Under the 0.8 mm steel floor of a cabinet, two of these keep the sheet from sagging between its end flanges, which are 858.4 mm apart. They run from end to end, one centred 38 mm and the other 225 mm behind the front. The space below is 89 mm high. Each takes up to 245 N of binders, spread along it. The front one also lies under two door rails, 13 mm to either side of its centre, and two wheels press near mid-span with about 50 N each. A rib already exists for the shelves, 30 mm wide and 18 mm high in 0.6 mm sheet. The works uses 40,000 a year.

The shelf rib's section is strong enough, so this piece comes off the same rolls in 0.6 mm DC01 steel and is only cut longer, to 856 mm. That leaves 1.2 mm at each end flange.

It is a hat 30 mm wide and 18 mm high with 9 mm flanges, spot welded to the floor, tacked at each end to the end flange, and then powder coated with it. The tacks bridge the 1.2 mm and carry the load into the flanges, so that the ends do not hang on the 0.8 mm floor alone. Its two webs stand almost under the door rails, so the wheels press on the webs and not on unsupported sheet.

With a 48 mm strip of the floor, the section has an I of about 5,000 mm⁴. The binders give 245 × 856 / 8 = 26,000 N·mm, or 65 MPa at the crown. Two wheels at mid-span add 100 × 856 / 4 = 21,400 N·mm, or 53 MPa. The total of 118 MPa ignores the help of the plinth and is still under the lowest yield of the steel, about 140 MPa.

The part in OpenSCAD (millimetres):

```openscad
/* Base stiffener, drawn crown up; under the floor it hangs crown down. */

$fn = 96;

THIN = 0.6;
WELD_FLANGE = 9;
STIFFENER = [30, 18];
BASE_STIFFENER_L = 856;

// Points of a quarter arc about centre c, from angle a to angle b
function arc(c, r, a, b) =
    let (n = $fn / 4)
    [for (i = [0 : n]) let (q = a + (b - a) * i / n) c + r * [cos(q), sin(q)]];

// Hat section standing on its two welding flanges.
module hat(width, height, t, length) {
    w = width / 2 - t;
    foot = width / 2 + WELD_FLANGE;

    // inner and outer radius of the four bends
    r_in = t;
    r_out = 2 * t;

    // bend centres, at the crown and at the flanges
    crown_x = w - r_in;
    crown_z = height - r_out;
    flange_x = w + r_out;
    flange_z = r_out;

    inside = concat(
        [[-foot, 0]],
        arc([-flange_x, flange_z], r_out, 270, 360),
        arc([-crown_x, crown_z], r_in, 180, 90),
        arc([crown_x, crown_z], r_in, 90, 0),
        arc([flange_x, flange_z], r_out, 180, 270),
        [[foot, 0]]
    );
    outside = concat(
        [[foot, t]],
        arc([flange_x, flange_z], r_in, 270, 180),
        arc([crown_x, crown_z], r_out, 0, 90),
        arc([-crown_x, crown_z], r_out, 90, 180),
        arc([-flange_x, flange_z], r_in, 360, 270),
        [[-foot, t]]
    );

    rotate([90, 0, 0])
        linear_extrude(height = length, center = true)
            polygon(concat(inside, outside));
}

length = BASE_STIFFENER_L;

hat(STIFFENER[0], STIFFENER[1], THIN, length);
```
